- Closes the top of an air cylinder; two in each drive, 800 a year.
- Datum: the top face of the cylinder block, with which the cap's upper side lies flush.
- Seat: a bore of 56 mm, 14 mm deep.
- Air enters through an opening in the seat's wall that starts 10.5 mm down. The piston rises to 12 mm down. Neither may be blocked.
- Above: a flat insulating plate is clamped over most of the cap and takes its thrust. An M3 screw comes through it on the axis and reaches 5.5 mm into the cap.
- Air up to 0.6 MPa must not leak past the cap.
- The cap must be easy to draw out for service.

Air pushes the cap up with 0.6 MPa × 2,463 mm² = 1.5 kN. The plate above takes that, so the cap needs no thread or flange of its own. A plain disc turned from 6061-T6 is enough.

It is 10 mm thick, which ends 0.5 mm above the air opening and 2 mm above the piston. The diameter of 55.9 mm slides into the 56 mm seat.

A groove round the rim, with a root of 52.8 mm, holds an O-ring of 2 mm cord. The gap to the bore is 1.6 mm, a squeeze of 20%. Both rims are chamfered 0.5 mm so that the disc starts straight.

The M3 thread is blind, 6.5 mm deep, so it opens no leak path. Its screw only joins cap and plate; lifting the plate draws the cap out.

CAD program (CadQuery, mm):

```python
"""Cylinder cap. Z points up from its underside, which lies 10 mm below the block's top face."""

import cadquery as cq

BORE = 55
CAP_D = 55.9
CAP_H = 10
CAP_GROOVE = (52.8, 3.5, 2.65)
CAP_TAP = 6.5


def groove(root, start, width):
    return (
        cq.Workplane("XY")
        .workplane(offset=start)
        .circle(BORE)
        .circle(root / 2)
        .extrude(width)
    )


cap = (
    cq.Workplane("XY")
    .circle(CAP_D / 2)
    .extrude(CAP_H)
    .edges("%CIRCLE")
    .chamfer(0.5)
    .cut(groove(*CAP_GROOVE))
    .faces(">Z")
    .workplane(origin=(0, 0, CAP_H))
    .hole(3, CAP_TAP)
)

result = cap
```
